We need the floor of a small quadcopter, 100 a year. It clamps four arm roots, 5.5 mm thick, from below and carries the camera cage at the nose.

Datum: centre of the aircraft, nose toward -y. M3 screws pass up through the floor at (±14.5, ±26), (±9, ±7.5) and (±21, 0) into the parts above. Two cage sides, 6 mm thick, stand on it with M3 threads at (±14.1, -73); their feet run from y = -77.2 to -69.2. A regulator and a buzzer are taped on between y = -52 and -32, within 13 mm of the middle.

The arms' undersides are 9 mm above the ground. Floor and screw heads, 1.7 mm high, must stay 3 mm clear of it.

A 400 N blow at a motor pulls the innermost screw of that arm with about 1.7 kN. Our sheet stock has no carbon-fibre plate.

The plate has two jobs: a broad clamp under the arm roots and a tongue out to the cage. It is routed from 2.5 mm phenolic laminate, which is flat, light and insulating under the taped-on electronics. With screw heads it takes 4.2 mm of the 9 mm, leaving 4.8 mm to the ground.

At 1.7 kN, a 5.7 mm button head tries to punch through π x 5.7 x 2.5 = 45 mm², a shear stress of 38 MPa. That needs proving on a sample.

The outline is about 53 mm wide at the arms, narrows ahead of them, and runs to y = -78 under the cage. It ends at y = 31, just behind the rear screws, because nothing stands on it further back. All twelve holes are 3.2 mm. The thinnest wall, about 1.9 mm, is outside the two side holes.

Three windows lighten the tongue. Their corners have radii of 1 mm or more, so a small cutter can enter. The outer rims are chamfered 0.3 mm.

The model, in FreeCAD:

```python
"""Bottom plate."""

import math

import FreeCAD as App
import Part
from FreeCAD import Vector

BOTTOM_T = 2.5
M3_HOLE = 3.2
POST_X = 14.5
POST_Y = 26
SIDE_SCREW_X = 21
ROOT_SCREW = (9, 7.5)
NOSE_Y = -73
PLATE_CHAMFER = 0.3
BOTTOM_EDGE = [(0, -71.5, 20), (15.5, -78.4, 3), (18.2, -74.6, 3), (16.3, -57, 80), (18, -33, 25), (26.5, -16, 4), (24, 0, 45), (26.5, 16, 4), (18.5, 31, 4), (10.5, 31, 4), (6, 24, 4)]
BOTTOM_WINDOWS = [[(4, -67.5, 1), (9.6, -66, 1), (10, -51, 1), (4, -59, 1.5)]]
BOTTOM_VENT = [(0, -51, 1.5), (6, -38, 1.5), (0, -31, 1.5)]
CAMERA_W, CAMERA_WASHER_T, CAGE_T = 21.2, 0.5, 6
CAGE_X = CAMERA_W / 2 + CAMERA_WASHER_T
NOSE_X = CAGE_X + CAGE_T / 2
CORNERS = [(1, -1), (1, 1), (-1, 1), (-1, -1)]  # front left, rear left, rear right, front right


def rounded(corners):
    """A face through (x, y, radius) corners."""
    points = [Vector(x, y, 0) for x, y, _ in corners]
    arcs = []
    for i, (x, y, radius) in enumerate(corners):
        corner = points[i]
        before = (points[i - 1] - corner).normalize()
        after = (points[(i + 1) % len(points)] - corner).normalize()
        half_angle = before.getAngle(after) / 2
        setback = radius / math.tan(half_angle)
        middle = (before + after).normalize() * (radius / math.sin(half_angle) - radius)
        arcs.append((corner + before * setback, corner + middle, corner + after * setback))
    edges = []
    for i, arc in enumerate(arcs):
        edges.append(Part.LineSegment(arcs[i - 1][2], arc[0]).toShape())
        edges.append(Part.Arc(*arc).toShape())
    return Part.Face(Part.Wire(edges))


def mirrored(corners):
    return [(-x, y, r) for x, y, r in reversed(corners)]


def whole(half):
    """A left half and its mirror image, as one list of corners."""
    return half + mirrored([c for c in half if c[0]])


def paired(windows):
    return [side for window in windows for side in (window, mirrored(window))]


def pair(x, y):
    return [(x, y), (-x, y)]


def four(x, y):
    return [(sx * x, sy * y) for sx, sy in CORNERS]


POSTS = four(POST_X, POST_Y)
ARM_SCREWS = four(*ROOT_SCREW) + pair(SIDE_SCREW_X, 0)
NOSE_SCREWS = pair(NOSE_X, NOSE_Y)

BOTTOM_HOLES = {M3_HOLE: POSTS + ARM_SCREWS + NOSE_SCREWS}
BOTTOM_CUTS = paired(BOTTOM_WINDOWS) + [whole(BOTTOM_VENT)]


def rims(plate):
    """The outer edges of a plate's two faces."""
    return [e for e in plate.Edges if abs(e.Vertexes[0].Z - e.Vertexes[-1].Z) < 1e-6]


plate = rounded(whole(BOTTOM_EDGE)).extrude(Vector(0, 0, BOTTOM_T))
plate = plate.makeChamfer(PLATE_CHAMFER, rims(plate))

cuts = []
for window in BOTTOM_CUTS:
    cutter = rounded(window).extrude(Vector(0, 0, BOTTOM_T + 2))
    cuts.append(cutter.translated(Vector(0, 0, -1)))
for x, y in BOTTOM_HOLES[M3_HOLE]:
    cuts.append(Part.makeCylinder(M3_HOLE / 2, BOTTOM_T + 2, Vector(x, y, -1)))

result = plate.cut(cuts)
Part.show(result)
```
